This lid closes a drone's battery pack for good; owners must not be able to open it. Datum, in mm: x from the pack's centre plane, y toward its rear, z from the ground.

- Case: ABS, 28.6 wide, y = −27.5 to 44.5, rim at z = 25.4, walls 1.05.
- Cell: 35 g, flat top at z = 23.8 within x ±10.3, rear end at y = 42.6. It swells with age and must not be pinched. In a drop it pushes on the lid with 34 N.
- Contact socket: top at z = 25.0, x ±6, y = −27.4 to −21.5.
- Charging socket: in the right wall at y = −17, top near z = 17.3. The wall above it is open to the rim, 9 to 10 wide.
- Drone: the pack slides in, front end first, under a roof at z = 26.7.

Plan for 200,000 a year.

Between rim and roof there is 1.3 mm, so the lid is a flat ABS plate, 1.0 mm thick, which leaves 0.3 mm to slide. Being the same plastic as the case, it can be cemented with solvent and never opens. The rim offers roughly 180 mm², so 34 N pulls on the joint with only about 0.2 MPa.

A step 0.55 mm deep runs inside the case wall with 0.1 mm of play and places the lid while the cement sets. It is left out at the contact socket, which is taller than the step's edge, and along the cell's rear end. The cell keeps its full 1.6 mm to swell.

A flap hangs 7.6 mm down on the right. It fills the open wall above the charging socket, so the mould of the case can leave that notch open to the rim. The front top edge has a 0.7 mm chamfer that leads the pack in under the roof.

The model, in build123d:

```python
"""Battery lid."""

import math
from build123d import *

WALL = 1.2
THIN = 1.0                      # lids and ribs
RIB_DRAFT = 0.6
FLOOR_Z = 7.5
PACK_HALF, PACK_Y, PACK_Z, PACK_H = 14.3, (-27.5, 44.5), FLOOR_Z + WALL, 17.7
PACK_LEAD_IN = 0.7
CELL_REAR = 42.6
CHARGER_Z = 13.4
USB_Y = -17
USB_HALF = 4.3


def rect(x0, x1, y0, y1, r=0):
    return [(x0, y0, r), (x1, y0, r), (x1, y1, r), (x0, y1, r)]


def outline(corners, inset=0.0, plane=Plane.XY, eased=False):
    """A closed wire through corners (x, y, radius), moved inward by inset. eased: each radius is the length of a soft blend instead."""
    if sum(a[0] * b[1] - a[1] * b[0] for a, b in zip(corners, [*corners[1:], corners[0]])) < 0:
        corners = corners[::-1]
    given, count, moved, edges = [Vector(c[0], c[1]) for c in corners], len(corners), [], []
    for i, p in enumerate(given):
        u, v = (p - given[i - 1]).normalized(), (given[(i + 1) % count] - p).normalized()
        half = math.atan2(u.cross(v).Z, u.dot(v)) / 2
        r = corners[i][2] if len(corners[i]) > 2 else 0
        back = r - inset * math.tan(half) if eased else (r - math.copysign(1, half) * inset) * abs(math.tan(half))
        moved.append((p + Vector(-u.Y - v.Y, u.X + v.X).normalized() * (inset / math.cos(half)), u, v, max(back, 0.15 if eased else 0.1 * abs(math.tan(half))) if r else 0))
    ends = []
    for i, (p, u, v, back) in enumerate(moved):
        fit = [min(1, 0.9 * (q - p).length / (back + other)) if back else 1 for q, _, _, other in (moved[i - 1], moved[(i + 1) % count])]
        ends.append((p - u * back * (fit[0] if eased else 1), p, p + v * back * (fit[1] if eased else 1), u, back))
    for i, (a, p, b, u, back) in enumerate(ends):
        if back:
            edges.append(Edge.make_bezier(a, p, b) if eased else Edge.make_tangent_arc(a, u, b))
        edges.append(Edge.make_line(b, ends[(i + 1) % count][0]))
    return plane.from_local_coords(Wire(edges))


def prism(corners, z0, z1, draft=0.0, inset=0.0):
    """The outline at z0, narrowing toward z1 by the draft; a negative draft widens it."""
    first = outline(corners, inset, Plane.XY.offset(z0))
    if not draft:
        return Solid.extrude(Face(first), (0, 0, z1 - z0))
    return Solid.make_loft([first, outline(corners, inset + abs(z1 - z0) * math.tan(math.radians(draft)), Plane.XY.offset(z1))], ruled=True)


def block(x0, x1, y0, y1, z0, z1, draft=0.0, r=0):
    return prism(rect(min(x0, x1), max(x0, x1), min(y0, y1), max(y0, y1), r), z0, z1, draft)


def rib(x0, x1, y0, y1, tip, root):
    return block(x0, x1, y0, y1, tip, root, -RIB_DRAFT)


def across(corners, x0=-60, x1=60, inset=0.0, eased=False):
    """A side view (y, z) drawn out along x."""
    return Solid.extrude(Face(outline(corners, inset, Plane.YZ.offset(x0), eased)), (x1 - x0, 0, 0))


PACK_RIM = PACK_Z + PACK_H - THIN
PACK_WALL = 1.05


def pack_lead_in(z, way):
    """The chamfer of the pack's front edge at the height z; the pack lies above (1) or below (-1) it."""
    y = PACK_Y[0] + PACK_LEAD_IN
    return across([(y + 0.5, z - way * 0.5), (y - 1, z + way), (y - 1.2, z - way * 0.5)], -PACK_HALF - 0.5, PACK_HALF + 0.5)


plan, inner = rect(-PACK_HALF, PACK_HALF, *PACK_Y, 2.6), PACK_WALL + 0.1
with BuildPart() as lid:
    add(prism(plan, PACK_RIM - 0.55, PACK_RIM, 0, inner))  # the step that locates it in the case; it keeps clear of the cell's flat top
    add([prism(plan, PACK_RIM - 1, PACK_RIM, 0, inner + 1.1), block(-6.5, 6.5, PACK_Y[0], PACK_Y[0] + 4, PACK_RIM - 1, PACK_RIM),
         block(-10.5, 10.5, CELL_REAR - 2, PACK_Y[1], PACK_RIM - 1, PACK_RIM)], mode=Mode.SUBTRACT)
    add(prism(rect(-PACK_HALF, PACK_HALF, *PACK_Y, 1.8), PACK_RIM, PACK_RIM + THIN))
    add(pack_lead_in(PACK_RIM + THIN, -1), mode=Mode.SUBTRACT)
    add(rib(PACK_HALF - 1.12, PACK_HALF - 0.15, USB_Y - USB_HALF - 0.05, USB_Y + USB_HALF + 0.05, CHARGER_Z + 4.4, PACK_RIM + 0.5))  # closes the notch over the USB socket

result = lid.part
```
